Six air lines cross a robot tool changer at its side. This manifold, on the robot's half, takes six hoses and presents six sealed openings to a matching block on the tool.

Datum: x outward from the changer's side, y from its centre, depth from the mating face.

- Openings in the mating face: 9.5 mm, at y ±9 and ±47.6 (x 16.2) and ±27 (x 12.2)
- Opposite block: plain face, 0.2 mm away when coupled
- Face seals: 14.5 mm outside, 1.7 mm deep, 0.6 mm proud; they must stay in when the halves part
- Hose ports: G1/8, 8 mm deep, in the outer face, each with a 15 mm flat for its fitting
- Fixing: two M4x30 at y ±18, 4.5 mm deep; two 4 mm dowels at y ±36, 15 mm deep, standing out 4.5 mm
- Room: 34 mm outward, 130 mm high, 25 mm deep
- 7 bar, coolant mist, 300 a year

A plain bar of 30 x 117 x 19 mm holds everything. I mill it from sawn 6061-T6 in four set-ups. At 300 a year a casting die wouldn't pay, and the drillings would remain.

Each line is two straight holes. A 9.5 mm way runs 16.5 mm in from the mating face and leaves a 2.5 mm floor; a G1/8 port meets it from the side, 11.5 mm deep. That depth keeps each fitting's 15 mm flat just clear of the screw heads, which sink 6.7 mm. The screws pass between two ways with 2 mm of metal on either side.

Each seal sits in a flat pocket with walls undercut at 76°. The dovetail grips the rubber when the halves part. Docking squeezes it by 0.4 of 2.3 mm, about 17 %.

One dowel has a round hole. The other lies in a slot 5 mm long that points at the first, so both fix the depth of the face and neither fights the spacing.

The model, in CadQuery:

```python
"""Master side manifold.

x runs from the changer's axis, so the changer's side is at x = 64; y is from its centre; the mating face is at z = 0, and depth runs toward -z.
"""

import math
import cadquery as cq

SIDES = (-1, 1)
G1_8 = (9.728, 0.907, 8.8)
G1_8_DEPTH = 8
M4_CLEAR = 4.5
M4_SINK = 7.5
DRILL_POINT = 140
DOWEL_D, DOWEL_L, DOWEL_SEAT = 4, 10, 5.5
DOWEL_SLOT_L = 5  # a side module's second dowel lies in a slot that points at the first
WIDTH = 128
SIDE = WIDTH / 2
SIDE_NEAR = 18
SIDE_SCREW_Z = -4.5
SIDE_DOWEL_Z, SIDE_DOWEL_Y = -15, 36
SIDE_SEAL = (14.5, 1.7)
DOVETAIL = 76
BLOCK_W, BLOCK_H, BLOCK_T, BLOCK_AIR_D, BLOCK_PORT_Z, BLOCK_SINK = 30, 117, 19, 9.5, -11.5, 6.7
BLOCK_AIR = [(x, s * y) for s in SIDES for x, y in ((80.2, 9), (76.2, 27), (80.2, 47.6))]
MOUTH = 0.3  # chamfer
SEAL_MOUTH = 0.2


def tan(angle):
    return math.tan(math.radians(angle))


outer = SIDE + BLOCK_W

manifold = cq.Workplane("XY", origin=(SIDE, 0, -BLOCK_T)).box(BLOCK_W, BLOCK_H, BLOCK_T, centered=(False, True, False))

# air ways
manifold = (
    manifold.copyWorkplane(cq.Workplane("XY"))
    .pushPoints(BLOCK_AIR)
    .hole(BLOCK_AIR_D, BLOCK_T - 2.5)
)

# screws and their heads
manifold = (
    manifold.copyWorkplane(cq.Workplane("YZ", origin=(outer, 0, SIDE_SCREW_Z)))
    .pushPoints([(s * SIDE_NEAR, 0) for s in SIDES])
    .cboreHole(M4_CLEAR, M4_SINK, BLOCK_SINK)
)

# dowel
dowel_depth = DOWEL_L - DOWEL_SEAT + 0.5
r, core, end = DOWEL_D / 2, (DOWEL_D - 0.2) / 2, dowel_depth + 0.6
dowel = (
    cq.Workplane("XY", origin=(SIDE, -SIDE_DOWEL_Y, SIDE_DOWEL_Z))
    .polyline([
        (0, 0), (0, r + MOUTH), (MOUTH, r), (dowel_depth, r),
        (dowel_depth, core), (end, core), (end + core / tan(DRILL_POINT / 2), 0),
    ])
    .close()
    .revolve(360, (0, 0, 0), (1, 0, 0))
)
manifold = manifold.cut(dowel)

# The room for the second dowel: as wide and deep as the first one's hole, with the same lead-in.
slot_plane = cq.Workplane("YZ", origin=(SIDE, SIDE_DOWEL_Y, SIDE_DOWEL_Z))
room = slot_plane.slot2D(DOWEL_SLOT_L, DOWEL_D).extrude(dowel_depth)
lead_in = slot_plane.slot2D(DOWEL_SLOT_L + 2 * MOUTH, DOWEL_D + 2 * MOUTH).extrude(MOUTH, taper=45)
manifold = manifold.cut(room).cut(lead_in)

# seal pockets, with undercut walls
seal_d, seal_depth = SIDE_SEAL
r = seal_d / 2
lip = SEAL_MOUTH / (1 + 1 / tan(DOVETAIL))  # depth at which the chamfer meets the undercut
seal = (
    cq.Workplane("XZ")
    .polyline([
        (0, 0), (r + SEAL_MOUTH, 0), (r + SEAL_MOUTH - lip, -lip),
        (r + seal_depth / tan(DOVETAIL), -seal_depth), (0, -seal_depth),
    ])
    .close()
    .revolve(360, (0, 0, 0), (0, 1, 0))
)

# air ports
port_d, pitch, port_core = G1_8
r, core, end = port_d / 2, port_core / 2, BLOCK_W / 2 + 1
port = (
    cq.Workplane("XY")
    .polyline([
        (0, 0), (0, r + MOUTH), (-MOUTH, r), (-G1_8_DEPTH, r),
        (-G1_8_DEPTH, core), (-end, core), (-end, 0),
    ])
    .close()
    .revolve(360, (0, 0, 0), (1, 0, 0))
)

for x, y in BLOCK_AIR:
    manifold = manifold.cut(seal.translate((x, y, 0))).cut(port.translate((outer, y, BLOCK_PORT_Z)))

result = manifold
```
